This thin toothed cup is the flexing member of a 100 to 1 strain wave gear: it carries 157 Nm at repeated peaks and 284 Nm for a moment, and is bent oval twice per input turn at 3,500 rpm. From its mounting face as zero, a fixed ring with 202 teeth (tip circle 63.48, root circle 64.48) lies between 21 and 34 mm, with a 66 mm bore ahead of it, and a flexible bearing of 61.3 mm outside diameter, 9 wide and centred at 27.4 mm, lifts the rim 0.25 mm there, 0.18 at the teeth's inner end and 0.32 at 34 mm. It mounts on a 19.98 mm spigot with eight M6 screws on 30 mm and six tight 3 mm dowels on 26 mm, under a 42 mm clamp ring; the maker buys gear cutters in stock modules only, and 6,000 are needed a year.

Bending life rules here. The cup is forged in 42CrMo4 and tempered to 38 HRC before cutting, since a finished wall of 0.35 mm would warp in a quench. It is bored and drilled while thick, thinned on a plug, hobbed and then shot peened.

The diaphragm is 0.45 mm. Just outside the boss fillet, at 21 mm radius, 284 Nm gives 284,000 / (2π x 21² x 0.45) = 228 MPa of shear.

Two teeth fewer than the ring makes 200. A stock hob of module 0.3, with its teeth thinned by 0.15 mm and the profile shifted outward, cuts them on the 63.5 circle, over 0.7 mm of solid rim. The cup opens like a cone, so the tips fall from 63.84 in the ball plane to 63.70 at both ends, and the flanks ease off likewise.

The boss is 40 mm across and 3 thick. Two M3 threads in it push the cup off its dowels.

The part in build123d (millimetres):

```python
"""Flexspline."""

import math
from build123d import *

LEAD_IN = 0.5  # chamfer of pilots, bores and rims
M3 = (3, 0.5)
RATIO = 100
CUP_TEETH = 2 * RATIO
MODULE = 0.3
CUP_FLANK = (62.8, 0.257), (62.9, 0.345), (63.1, 0.473), (63.5, 0.676), (63.9, 0.863)  # in the ball plane
CUP_ROOT_D = 62.7
FLANK_LEAD = 0.17  # degrees
CUP_TIP_D, END_TIP_D = 63.84, 63.7
TEETH_L = 13
CUP_PCD = 30
CUP_SCREWS = 8
CUP_SCREW_ANGLE = 180 / CUP_SCREWS
DOWEL_PCD, DOWEL_D = 26, 3
DOWEL_ANGLES = (45, 90, 135, 225, 270, 315)
JACK_ANGLES = (0, 180)  # M3 threads in the boss that push the cup off its dowels
CUP_L = 34
CUP_BORE_D = 61.3  # H7, takes the flexible bearing
CUP_WALL, DIAPHRAGM_T = 0.35, 0.45
CUP_D = CUP_BORE_D + 2 * CUP_WALL
CUP_CORNER_R, BOSS_FILLET_R, MOUTH_EDGE = 1.2, 1, 0.2
RIM_D, RIM_RAMP_L, TOOTH_RAMP_L = 62.6, 4.5, 0.7  # the wall thickens toward the teeth
BOSS_D, BOSS_T, BOSS_BORE_D, BOSS_HOLE_D = 40, 3, 20, 6.6
BEARING_W = 9
BEARING_INSET = 2.1  # inside the cup's mouth
BALL_PLANE = CUP_L - BEARING_INSET - BEARING_W / 2  # from the boss's face


def half_section(*corners):
    """The half section of a round piece, from its corners as (diameter, height)."""
    with BuildSketch(Plane.XZ) as sketch:
        with BuildLine():
            Polyline(*[(d / 2, z) for d, z in corners], close=True)
        make_face()
    return sketch.sketch


def rims(piece, *corners):
    """The round edges of a piece at these (diameter, height)."""
    rounds = piece.edges().filter_by(GeomType.CIRCLE)
    return [e for e in rounds if any(math.hypot(2 * e.radius - d, e.arc_center.Z - z) < 0.001 for d, z in corners)]


def spaced(count, first=0):
    """Angles at even steps round the axis."""
    return [first + k * 360 / count for k in range(count)]


def polar(d, angle):
    return d / 2 * math.cos(math.radians(angle)), d / 2 * math.sin(math.radians(angle))


def mouths(pcd, angles, z, facing):
    """Planes for holes on a circle, in a face at z that looks up (1) or down (-1)."""
    return [Plane((*polar(pcd, a), z), z_dir=(0, 0, facing)) for a in angles]


def tooth_gap(flank, root_d, z=0, flare=0):
    """The section of one gap between teeth, on x; flare widens it by so many degrees a side."""
    left, right = ([polar(d, side * (flare + math.degrees(width / d))) for d, width in flank] for side in (1, -1))
    with BuildSketch(Plane.XY.offset(z)) as gap:
        with BuildLine():
            ThreePointArc(right[0], (root_d / 2, 0), left[0])
            for points in (left, right):
                ThreePointArc(*points[:3])
                ThreePointArc(*points[2:])
            Line(left[-1], right[-1])
        make_face()
    return gap.sketch


floor, teeth_from = BOSS_T - DIAPHRAGM_T, CUP_L - TEETH_L
flare = FLANK_LEAD / (MODULE * CUP_TEETH / 2)  # degrees round the axis, for each mm from the ball plane
with BuildPart() as cup:
    revolve(half_section(
        (BOSS_BORE_D, 0), (BOSS_D, 0), (BOSS_D, floor), (CUP_D, floor), (CUP_D, teeth_from - TOOTH_RAMP_L - RIM_RAMP_L),
        (RIM_D, teeth_from - TOOTH_RAMP_L), (END_TIP_D, teeth_from), (CUP_TIP_D, BALL_PLANE), (END_TIP_D, CUP_L),
        (CUP_BORE_D, CUP_L), (CUP_BORE_D, BOSS_T), (BOSS_BORE_D, BOSS_T)), Axis.Z)
    fillet(rims(cup, (CUP_D, floor)), CUP_CORNER_R + CUP_WALL)
    fillet(rims(cup, (CUP_BORE_D, BOSS_T)), CUP_CORNER_R)
    fillet(rims(cup, (BOSS_D, floor)), BOSS_FILLET_R)
    chamfer(rims(cup, (BOSS_BORE_D, 0)), LEAD_IN)
    chamfer(rims(cup, (BOSS_D, 0), (END_TIP_D, CUP_L), (CUP_BORE_D, CUP_L)), MOUTH_EDGE)
    with Locations(mouths(CUP_PCD, spaced(CUP_SCREWS, CUP_SCREW_ANGLE), 0, -1)):
        Hole(BOSS_HOLE_D / 2, BOSS_T)
    with Locations(mouths(DOWEL_PCD, DOWEL_ANGLES, 0, -1)):
        CounterSinkHole(DOWEL_D / 2, DOWEL_D / 2 + MOUTH_EDGE, BOSS_T, 90)
    with Locations(mouths(DOWEL_PCD, JACK_ANGLES, 0, -1)):
        Hole(M3[0] / 2, BOSS_T)
    with BuildPart(mode=Mode.PRIVATE) as gap:
        loft([tooth_gap(CUP_FLANK, CUP_ROOT_D, z, flare * abs(z - BALL_PLANE)) for z in (teeth_from - TOOTH_RAMP_L, BALL_PLANE, CUP_L)], ruled=True)
    with PolarLocations(0, CUP_TEETH, 180 / CUP_TEETH):
        add(gap.part, mode=Mode.SUBTRACT)

result = cup.part
```
